A battery pack sits on a robot's flat deck and has to stay there in a 15 g knock from any side. Design what holds it down. The pack weighs 273 g and measures 71.5 mm in x, 52 mm in y and 28.9 mm in height.

Origin: the middle of the pack, on the deck. A foam pad 5 mm thick lies on the pack, 52 x 42 mm, and works best when squeezed to half. The deck has M3 clearance holes at y ±37 on the centre line, with nuts below. Its edge is at y 43.5. The pack's two leads come out of its -y end, at x 19 and 23, and must not be pinched. A technician changes the pack with a screwdriver and a spanner. We build 1,000 robots a year and have a laser and a press brake.

The knock is 0.273 x 9.81 x 15 = 40 N. A hat-shaped strap over the pack answers it in two ways. Along y its legs stand 1.5 mm from the pack's ends and stop it. Along x friction must hold the pack, so the strap is made 31.4 mm high inside, which squeezes the pad from 5 to 2.5 mm. Whether that grip is enough is to be tested.

The sheet is 5052 aluminium, 1.5 mm thick. If one leg took the 40 N at half height as a cantilever, it would see 40 x 15 / 11.3 = 53 MPa, well within the alloy's strength.

A width of 30 mm ends at x 15, so the leads pass beside the leg. The feet reach to y ±43, just inside the deck's edge, and each has one 3.4 mm hole that a screwdriver reaches from above. Laser and brake need no special tool at 1,000 a year. It is anodised and dyed blue.

CAD program (build123d, mm):

```python
"""Battery strap."""

from build123d import *

DECK_CORNER = 1
M3_CLEAR = 3.4
CELL_D = 14.2
SLEEVE_T = 0.25
PACK_H = 2 * (CELL_D + SLEEVE_T)
PAD_T = 5
PAD_SQUEEZE = 2.5
STRAP_W, STRAP_T, STRAP_BEND_R, STRAP_SPAN, STRAP_L, STRAP_HOLES = 30, 1.5, 1.5, 58, 86, 74
STRAP_H = PACK_H + PAD_T - PAD_SQUEEZE + STRAP_T
UP = (Align.CENTER, Align.CENTER, Align.MIN)


def rod(d, z0, z1, at=((0, 0),), mode=Mode.ADD):
    """Adds or cuts a round bar from z0 to z1 at each place, in the piece that is being built."""
    with Locations(*[(x, y, min(z0, z1)) for x, y in at]):
        Cylinder(d / 2, abs(z1 - z0), align=UP, mode=mode)


def folded(points, t, radius):
    """The section of a bent sheet, from the corners (y, z) of its middle line."""
    with BuildSketch(Plane.YZ) as section:
        with BuildLine():
            FilletPolyline(*points, radius=radius + t / 2)
        trace(line_width=t)
    return section.sketch


t = STRAP_T
foot, wall, top = STRAP_L / 2, (STRAP_SPAN - t) / 2, STRAP_H - t / 2
with BuildPart() as strap:
    extrude(folded([(-foot, t / 2), (-wall, t / 2), (-wall, top), (wall, top), (wall, t / 2), (foot, t / 2)], t, STRAP_BEND_R), STRAP_W / 2, both=True)
    ends = strap.edges().filter_by(Axis.Z).group_by(Axis.Y)
    fillet(ends[0] + ends[-1], DECK_CORNER)
    rod(M3_CLEAR, 0, t, [(0, s * STRAP_HOLES / 2) for s in (-1, 1)], Mode.SUBTRACT)

result = strap.part
```
